Hold-down for a 1.5 kg battery in a small off-road vehicle, 200 a year. It is fitted through an opening at the front (-x), where a hand and one key reach, but nothing can be fastened at the back.

Datum: the battery's centre in plan, and the underside of its tray; mm.
- Battery: 145 long, 112 wide, top at 44.5.
- Two foam pads, 25 x 40 and 4 thick, lie on top at x ±55. They should be squeezed by 1.2.
- Tray, front: top face at 1.5, with an M4 thread at x -86.
- Tray, back: a 1.5 wall from x 74, with a slot 25 wide from 45.8 to 48.8 up.
- The vehicle's deck is 63 above the datum. The opening's upper edge is lower: 51 up, at x -73.
- Knocks of 5 g in any direction, so 74 N. The battery must not slide out forward either.

Since only the front can be reached, the strap hooks in at the back and is drawn down by one screw at the front. It is a Z in 1.5 mm DC01, laser-cut with three bends and zinc plated, 40 mm wide like the pads.

Its top runs 47.3 mm up, which leaves 2.8 mm for each 4 mm pad: the 1.2 mm squeeze. At the back it narrows to a tongue 24 wide, which passes the slot and stands 7 mm beyond the wall.

The tongue's last 6 mm are bent down by 2 mm. A straight tongue would meet the wall above the slot. On pads not yet squeezed its top comes in at 50, 1.2 mm too high; no hand can press it down at the back, and the opening's edge leaves only about 1 mm to tip it. The bent end comes in between 46.5 and 47.9, inside the slot, and a push from the front wedges the tongue down by the 1.2 mm. The bend ends up just behind the wall, so that the flat part bears in the slot.

The front leg drops at x -74, 1.5 mm ahead of the battery, and stops it from sliding out. Taken as a cantilever, it would see about 74 x 22 / 15 = 109 MPa; the tongue keeps its upper end from turning, but not from moving forward. The same moment runs on through the foot to the screw, where the hole leaves 34.5 mm of width: 74 x 22 / 12.9 = 126 MPa, still under the 140 MPa at which the softest DC01 yields. An upward knock puts 37 N on each end. At the back that is 19 mm from the nearest pad: 37 x 19 / 15 = 47 MPa. At the front it is the screw that holds, 31 mm from the pad: at most 37 x 31 / 15 = 76 MPa.

The foot lies flat on the tray. Its hole is 5.5 mm for the M4 screw, which takes up the errors of both bent parts.

CAD program (build123d, mm):

```python
"""Battery strap. Hooks into the tray's back, and is drawn down by one screw behind the hatch."""

from build123d import *

SHEET, BEND_R = 1.5, 1.5
CLEAR = {2: 2.4, 2.5: 2.7, 3: 3.4, 4: 4.5, 5: 5.5}  # clearance holes
BATTERY = (145, 112, 40)
BATTERY_PLAY = 1.5
TAB_CORNER = 4
FOAM_T = 3
STRAP_FOAM_T = 4
STRAP_SQUEEZE = 1.2
STRAP_W = 40
STRAP_TIP_X = -93
STRAP_SCREW_X = -86
HOOK_W = 24
HOOK_L = 8
HOOK_END_L = 6  # the tongue's end is bent down, to find the slot while the pads are not yet squeezed
HOOK_DROP = 2
BATTERY_H = SHEET + FOAM_T  # this and the next from the tray's underside
STRAP_H = BATTERY_H + BATTERY[2] + STRAP_FOAM_T - STRAP_SQUEEZE


def beside(path, distance):
    """A run of straight lines, moved to its left."""
    points = [Vector(*p) for p in path]
    normals = [Vector(a.Y - b.Y, b.X - a.X).normalized() for a, b in zip(points, points[1:])]
    mitres = [(m + n) / (1 + m.dot(n)) for m, n in zip(normals[:1] + normals, normals + normals[-1:])]
    return [((p + m * distance).X, (p + m * distance).Y) for p, m in zip(points, mitres)]


def folded(path, thickness=SHEET, radius=BEND_R):
    """Section of a bent sheet. The path runs through the sharp corners of one face, with the metal on its left."""
    other = beside(path, thickness)
    with BuildSketch(mode=Mode.PRIVATE) as section:
        Polygon(*path, *other[::-1], align=None)
        for a, b, c, twin in zip(path, path[1:], path[2:], other[1:]):
            turns_left = (b[0] - a[0]) * (c[1] - b[1]) > (b[1] - a[1]) * (c[0] - b[0])
            for corner, outside in ((b, turns_left), (twin, not turns_left)):
                fillet(section.vertices().sort_by_distance((*corner, 0))[0], radius + thickness * outside)
    return section.sketch


LEG_X = BATTERY[0] / 2 + BATTERY_PLAY
STRAP_PATH = [(STRAP_TIP_X, SHEET), (-LEG_X, SHEET), (-LEG_X, STRAP_H), (LEG_X + HOOK_L - HOOK_END_L, STRAP_H), (LEG_X + HOOK_L, STRAP_H - HOOK_DROP)]

with BuildPart() as strap:
    with BuildSketch(Plane.XZ):
        add(folded(STRAP_PATH))
    extrude(amount=STRAP_W / 2, both=True)
    with Locations(*[(LEG_X - BATTERY_PLAY, side * (HOOK_W + STRAP_W) / 2, STRAP_H) for side in (-1, 1)]):
        Box(2 * HOOK_L, STRAP_W, 4 * SHEET, align=(Align.MIN, Align.CENTER, Align.CENTER), mode=Mode.SUBTRACT)
    tips = [e for e in strap.edges().sort_by(Axis.X) if abs(e.length - SHEET) < 0.01]
    fillet(tips[:2] + tips[-2:], TAB_CORNER)
    with Locations((STRAP_SCREW_X, 0)):
        Hole(CLEAR[5] / 2)

result = strap.part
```
